Thirteen supports hold up the sheet covers of a small conveyor machine; that makes 26 a year. Each stands on a 10 mm aluminium base plate, at an M6 thread that goes right through it. The cover's underside lies 108.5 mm above the plate and just rests on the support, since the covers must lift off without tools reaching underneath.

People lean on the deck. Take 500 N straight down on one support, and 100 N sideways at its top when a cover is dragged. The space is dry and indoors, with cables running past.

Standing on one thread, the pillar must be tightened by its own body, so I take hexagon bar: a spanner grips it anywhere and no flats need milling. It is sawn from 6061 to 108.5 mm, tumbled to take off sharp edges that could cut cables, and left bare.

The bottom is tapped M6, 13 mm deep, for a stud that is locked in and screws into the base plate. The top stays plain because the cover only rests there.

Downward load hardly matters: 500 N on 313 mm² is 1.6 MPa. The sideways drag sets the width. It tips the pillar with 100 × 108.5 = 10,850 N mm. Over half of the 19 mm across flats that pulls the stud with about 1,140 N, which a tightened M6 carries. A 10 mm bar would nearly double that pull.

The model, in FreeCAD:

```python
"""Deck pillar."""

import math
import FreeCAD as App
import Part
from FreeCAD import Vector

O, Z = Vector(0, 0, 0), Vector(0, 0, 1)
PITCH = {6: 1}
CORE = {6: 5}

DECK_Z, SHEET = 110, 1.5
PILLAR_AF, PILLAR_L = 19, DECK_Z - SHEET  # the covers rest on pillars
PILLAR_M, PILLAR_THREAD = 6, 13


def hexagon(flats, length):
    r = flats / 2 / math.cos(math.pi / 6)
    points = [Vector(r * math.cos(math.radians(a)), r * math.sin(math.radians(a)), 0)
              for a in range(0, 360, 60)]
    outline = Part.makePolygon(points + points[:1])
    return Part.Face(outline).extrude(Z * length)


def drill(shape, m, thread):
    d = CORE[m]
    depth = math.ceil(thread + 3 * PITCH[m])
    shape = shape.cut(Part.makeCylinder(d / 2, depth, O, Z))
    shape = shape.cut(Part.makeCylinder(m / 2, thread, O, Z))
    return shape.cut(Part.makeCone(d / 2, 0, 0.3 * d, Z * depth, Z))


pillar = hexagon(PILLAR_AF, PILLAR_L)
pillar = drill(pillar, PILLAR_M, PILLAR_THREAD)

result = pillar.removeSplitter()
Part.show(result)
```
